This crank and a rod work a palletizing robot's upper arm; 500 a year. Datum: shoulder axis; Z rightward from the arm's middle plane; X forward, mm.

- Gearbox output: Ø245, seated at Z 105; nine M16 on Ø190 (0, 120, 240°, each 0 and ±16°); Ø10 dowel at X 65; O-rings Ø100 and Ø222. Its fixed case, Ø284, starts at Z 113.
- Lower arm's leg: Ø272, face at Z 68. Its bearing, Ø80 bore, Z 46 to 68, must float on the crank.
- Rod: Ø40 pressed pin at X −400; eye and washers need 68 between faces; pin's head and cover at Z ±72.
- Frame dampers: radius 186, Z 72 to 112, faces 26° either side of straight down; meet them 1° past −20° and +120° of the crank's swing, front end down positive. Each pushes back with up to 70 kN when it stops the arm from full speed.
- Lower-arm dampers: Z ±52, striking the lever about 345 out.
- Mastering pin: Ø10, radius 200, at 217°.

Peak torque 7,800 N m; rod 25 to 155° off the lever.

The gearbox sits to one side and the rod runs in the middle plane. At peak the rod presses across the lever with 7,800 / 0.4 = 19.5 kN, and over the 91 mm to the hub's middle this twists the crank with 1,770 N m. So a wide web, about 38 thick, runs from the hub far out onto the lever.

Ductile iron, sand-cast with cores, suits this shape. The cores leave the fork and a scoop that clears the lower arm's leg by 4. The lever is a fork with cheeks from Z 34 to 72; with the rod at 25° the pin presses with 46,000 / (2 × 38 × 40) = 15 MPa.

A Ø79.988 spigot lets the bearing's ring slide, with 1.5 of room at its shoulder. The gearbox alone then locates the crank sideways.

Two horns on the web meet the frame's dampers, with 7,800 / 0.186 = 42 kN from the drive. An arm stopped from full speed brings more, up to 70 kN. At the hub's edge, 52 further in, a horn is 78 deep and 38 thick, so this bends it with 70,000 × 52 / (38 × 78² / 6) = 94 MPa, which ductile iron bears.

The model, in build123d:

```python
"""Crank."""

import math
from collections import namedtuple
from functools import cache
from build123d import *

CRANK = 400
DRAFT, STOCK, LEAD_IN = 1.2, 3, 0.8
RING_FIT, FIRM = 0.012, 0.02  # interference on a bearing's ring, or play where it slides on; interference under heavy load
PILOT_FIT = 0.02
PITCH = {4: 0.7, 5: 0.8, 6: 1, 8: 1.25, 10: 1.5, 12: 1.75, 16: 2, 20: 2.5, 24: 3}
CLAMP_HOLE = 6.6  # holds a large casting on the mill's table
DOWEL_HOLE = 10.3
MASTER_PIN = 10
ARM_MASTER = (200, 217)
Reducer = namedtuple("Reducer", "output hub race body flange bore length case rim ring circle bolt out_circle out_bolt crank sun gears")
WAIST_REDUCER = Reducer(output=320, hub=310, race=350, body=370, flange=440, bore=140, length=100, case=(10, 100), rim=(58, 90), ring=14,
                        circle=410, bolt=12, out_circle=250, out_bolt=16, crank=118, sun=150, gears=(102, 116))
ARM_REDUCER = Reducer(output=245, hub=235, race=268, body=284, flange=325, bore=0, length=108, case=(8, 120), rim=(90, 115), ring=16,
                      circle=304, bolt=12, out_circle=190, out_bolt=16, crank=66, sun=30, gears=(110, 122))
WRIST_REDUCER = Reducer(output=125, hub=118, race=146, body=160, flange=190, bore=0, length=62, case=(7, 70), rim=(41, 63), ring=8,
                        circle=175, bolt=8, out_circle=58, out_bolt=10, crank=38, sun=22, gears=(64, 72))
SPIGOT = 5
CRANK_BEARING = (80, 125, 22)
FLOAT = 1.5
ROD_BEARING = (40, 80, 28)
HUB_Z, HUB_RADIUS, LEG_Z = 110, 134, 68
AXIS_3_RANGE = (-20, 120)
OVERRUN = 1
DAMPER = (70, 40, 50)
DAMPER_RADIUS = 186
DAMPER_SPREAD = 26
FORK_IN = 34
FORK_OUT = 72


def polar(radius, angle):
    return radius * math.cos(math.radians(angle)), radius * math.sin(math.radians(angle))


def ring(d, count, start=0.0):
    return [polar(d / 2, start + 360 * k / count) for k in range(count)]


def pair(v):
    return -v, v


def spots(place, points, z=0.0):
    return [place * Pos(x, y, z) for x, y in points]


CENTRE = [(0, 0)]
FLIP = Rot(180, 0, 0)
SIDES = (Rot(0, 180, 0), Rot(0, 0, 0))  # looking out to the left and to the right


def over(z, x=0.0, y=0.0):
    return Pos(x, y, z)


def under(z, x=0.0, y=0.0):
    return Pos(x, y, z) * FLIP


def output_bolts(unit):
    spread = {WAIST_REDUCER: (-24, -8, 8, 24), ARM_REDUCER: (-16, 0, 16), WRIST_REDUCER: (-30, 30)}[unit]
    return [p for turn in spread for p in ring(unit.out_circle, 3, turn)]


def output_dowel(unit):
    return [(50 if unit is WRIST_REDUCER else unit.out_circle / 2 - 30, 0)]


def outline(*nodes):
    """A face, anticlockwise round circles (x, y, r) and corners (x, y, 0, fillet)."""
    runs = []
    for a, b in zip(nodes, nodes[1:] + nodes[:1]):
        way = Vector(b[:2]) - Vector(a[:2])
        out = way.normalized().rotate(Axis.Z, -math.degrees(math.acos((a[2] - b[2]) / way.length)))
        runs.append([Vector(a[:2]) + out * a[2], Vector(b[:2]) + out * b[2], out.rotate(Axis.Z, 90)])
    for k, node in enumerate(nodes):
        if len(node) == 4:
            back = node[3] * math.tan(math.radians(runs[k - 1][2].get_angle(runs[k][2])) / 2)
            runs[k - 1][1] -= runs[k - 1][2] * back
            runs[k][0] += runs[k][2] * back
    edges = []
    for k, (start, end, _) in enumerate(runs):
        if (start - runs[k - 1][1]).length > 1e-6:
            edges.append(Edge.make_tangent_arc(runs[k - 1][1], runs[k - 1][2], start))
        edges.append(Edge.make_line(start, end))
    return Face(Wire(edges))


def rounded(*corners):
    """A face through corners (x, y, fillet)."""
    return outline(*[(x, y, 0, r) for x, y, r in corners])


def panel(x0, y0, x1, y1, r):
    return rounded((x0, y0, r), (x1, y0, r), (x1, y1, r), (x0, y1, r))


def disc(x, y, r):
    return Face(Wire.make_circle(r, Plane((x, y, 0))))


def slab(face, z0, z1, r=0.0, draft=DRAFT):
    """The face drawn both ways from the parting, with draft and rounded edges."""
    with BuildPart() as body:
        for z in filter(None, (z0, z1)):
            extrude(face if z > 0 else -face, abs(z), taper=draft)
        if r:
            fillet([e for z in filter(None, (z0, z1)) for e in body.edges().filter_by_position(Axis.Z, z - 0.01, z + 0.01)], r)
    return body.part


def spun(face, place=Pos()):
    """A section (radius, height) turned about Z, and placed."""
    with BuildPart() as body:
        revolve(Plane.XZ * face, Axis.Z)
    return place * body.part


def limb(rows, wall=0.0, step=45):
    """A box beam lofted through rows (x, y0, y1, z0, z1, corner radius); with a wall, the room inside it."""
    rates = [[(v - u) / (b[0] - a[0]) for u, v in zip(a, b)] for a, b in zip(rows, rows[1:])]
    slopes = [rates[0], *([2 * p * q / (p + q) if p * q > 0 else 0 for p, q in zip(a, b)] for a, b in zip(rates, rates[1:])), rates[-1]]
    count, sections = round((rows[-1][0] - rows[0][0]) / step), []
    for i in range(count + 1):
        x = rows[0][0] + (rows[-1][0] - rows[0][0]) * i / count
        k = max(j for j in range(len(rows) - 1) if rows[j][0] <= x)
        h = rows[k + 1][0] - rows[k][0]
        t = (x - rows[k][0]) / h
        _, y0, y1, z0, z1, r = [(1 + 2 * t) * (1 - t) ** 2 * a + t * (1 - t) ** 2 * h * p + t * t * (3 - 2 * t) * b + t * t * (t - 1) * h * q
                                for a, b, p, q in zip(rows[k], rows[k + 1], slopes[k], slopes[k + 1])]
        y0, y1, z0, z1, r, lean = y0 + wall, y1 - wall, z0 + wall, z1 - wall, r - wall / 2, math.tan(math.radians(2 * DRAFT))
        section = rounded((y1, 0, 0), (y1 - lean * z1, z1, r), (y0 + lean * z1, z1, r), (y0, 0, 0), (y0 - lean * z0, z0, r), (y1 + lean * z0, z0, r))
        sections.append(Plane.YZ.offset(x) * section)
    with BuildPart() as body:
        loft(sections)
    return body.part


Cut = namedtuple("Cut", "kind place points d depth rough pitch through", defaults=(0, 0, False))


def faced(place, size, points=CENTRE, stock=STOCK, hollow=0):
    return Cut("face", place, points, size, stock, hollow)


def spigot(place, d, height, around):
    return Cut("spigot", place, CENTRE, d, height, around)


def seat(place, d, depth, points=CENTRE, cored=0):
    return Cut("seat", place, points, d, depth, cored)


def drilled(place, d, depth, points=CENTRE, through=True):
    return Cut("drill", place, points, d, depth, through=through)


def reamed(place, d, depth, points=CENTRE, through=False):
    """An H7 hole; over 25 across it is ground."""
    return Cut("ream", place, points, d, depth, through=through)


def tapped(place, d, depth, points=CENTRE, through=False, pitch=0):
    return Cut("tap", place, points, d, depth, pitch=pitch or PITCH[d], through=through)


def pilot_hole(cut):
    """Diameter and full depth of the drill for a hole, or of the one that goes before a tap or reamer."""
    if cut.kind == "drill":
        return cut.d, cut.depth + 0.5
    if cut.kind == "tap":
        return round(cut.d - cut.pitch + 0.01, 1), cut.depth + 3 * cut.pitch
    return round(cut.d) - (0.2 if cut.d <= 13 else 0.5), cut.depth + 0.6


def swept(cut):
    """The room that one cut clears."""
    if isinstance(cut.d, tuple):
        w, h = cut.d
        face = panel(-w / 2, -h / 2, w / 2, h / 2, 12 if cut.kind == "recess" else 0)
        return Solid.extrude(face, (0, 0, cut.depth + 1))
    r, deep = cut.d / 2, -cut.depth
    if cut.kind in ("face", "spot"):
        points = [(0, 0), (r, 0), (r, cut.depth + 1), (0, cut.depth + 1)]
    elif cut.kind == "spigot":
        points = [(r, deep), (cut.rough / 2, deep), (cut.rough / 2, 0), (r - LEAD_IN, 0), (r, -LEAD_IN)]
    elif cut.kind == "seat":
        points = [(0, deep), (r, deep), (r, -LEAD_IN), (r + LEAD_IN, 0), (0, 0)]
    else:
        mouth = [(r, -0.5), (r + 0.5, 0), (0, 0)] if cut.kind == "ream" else [(r, 0.5), (0, 0.5)]
        points = [(0, deep), (r, deep), *mouth]
        if not cut.through:
            core, full = pilot_hole(cut)
            points[:1] = [(0, -full - 0.3 * core), (core / 2, -full), *[(core / 2, deep)] * (core < cut.d)]
    return spun(rounded(*[(x, z, 0) for x, z in points]))


def machine(cuts):
    for cut in cuts:
        with Locations(*spots(cut.place, cut.points)):
            add(swept(cut), mode=Mode.SUBTRACT)


def core_out(cores):
    for core in cores:
        add(core, mode=Mode.SUBTRACT)


def horns(zero, travel):
    """The two horns of a hub, which meet the frame's dampers just past the ends of its axis; zero is the link's direction at the axis's zero."""
    tip = DAMPER_RADIUS + DAMPER[0] / 2 + 3
    return [Rot(0, 0, way * (DAMPER_SPREAD + OVERRUN) + end - zero - 90) * rounded(*[(60, 0, 8), (tip, 0, 8), (tip, 38 * way, 14), (60, 112 * way, 8)][::way])
            for way, end in zip(pair(1), travel)]


def hub_cuts(side, thick):
    """The pilot, threads and dowel hole for a shoulder reducer's carrier."""
    floor = side * over(HUB_Z - SPIGOT)
    return [faced(side * over(HUB_Z), ARM_REDUCER.body + 10, hollow=40), seat(side * over(HUB_Z), ARM_REDUCER.output + PILOT_FIT, SPIGOT, cored=40),
            tapped(floor, ARM_REDUCER.out_bolt, thick, output_bolts(ARM_REDUCER), through=True), drilled(floor, DOWEL_HOLE, 11, output_dowel(ARM_REDUCER), through=False)]


CRANK_ROWS = [(-CRANK, -50, 50, -68, 68, 12), (-300, -72, 38, -66, 78, 14), (-200, -92, 14, -61, 104, 14), (-140, -100, -10, -60, 108, 14), (-60, -100, -20, -60, 108, 14)]
CRANK_WEB = LEG_Z + 4
CRANK_CLAMPS = [drilled(side * over(z), CLAMP_HOLE, z - FORK_IN + 1, [(way * x, y) for x, y in ((-330, -10), (-275, -52), (-275, 6))]) for side, way, z in zip(SIDES, (-1, 1), (70, 86))]
CRANK_CUTS = [
    *hub_cuts(SIDES[1], 34),
    reamed(over(HUB_Z + STOCK, *polar(*ARM_MASTER)), MASTER_PIN, 15),
    faced(over(FORK_OUT, -CRANK), 116),
    seat(over(FORK_OUT, -CRANK), ROD_BEARING[0] - FIRM, FORK_OUT - FORK_IN + 1),
    faced(under(-FORK_OUT, -CRANK), 116),
    seat(under(-FORK_OUT, -CRANK), ROD_BEARING[0] - FIRM, FORK_OUT - FORK_IN + 1),
    faced(under(LEG_Z - 21), 104, hollow=40),
    spigot(under(LEG_Z - 21), CRANK_BEARING[0] - RING_FIT, 21 + FLOAT, 104),  # the ring slides on it: each reducer locates its own link
]


@cache
def crank_skin():
    with BuildPart() as skin:
        add(limb(CRANK_ROWS))
        add(slab(disc(0, 0, HUB_RADIUS - 2), -20, CRANK_WEB + 5))
        add(slab(disc(-CRANK, 0, 56), -FORK_OUT - STOCK, FORK_OUT + STOCK, 5))
        with BuildSketch(mode=Mode.PRIVATE) as web:  # from the hub to the lever, with the horns
            add([disc(0, 0, HUB_RADIUS), rounded((0, 0, 0), (0, 138, 0), (-258, 22, 24), (-258, -72, 24), (-176, -132, 0)), *horns(0, AXIS_3_RANGE)])
            offset(amount=12)
            offset(amount=-12)
        add(over(CRANK_WEB + 1) * slab(web.face(), 0, HUB_Z + STOCK - CRANK_WEB - 1, 3))
    return skin.part


@cache
def crank_cores():
    with BuildPart() as scoop:  # room for the lower arm's hub
        add(slab(disc(0, 0, HUB_RADIUS + 12), -100, CRANK_WEB, 8))
        add(over(CRANK_WEB + 1) * slab(disc(0, 0, 47), LEG_Z - 22 - STOCK - CRANK_WEB, 0), mode=Mode.SUBTRACT)
    fork = rounded((-490, -130, 14), (-190, -130, 14), (-190, 90, 14), (-490, 90, 14))
    return [scoop.part, slab(fork, -FORK_IN, FORK_IN, 10), slab(disc(0, 0, 23), 0, 140)]


with BuildPart() as crank:
    add(crank_skin())
    core_out(crank_cores())
    machine(CRANK_CLAMPS + CRANK_CUTS)

result = crank.part
```
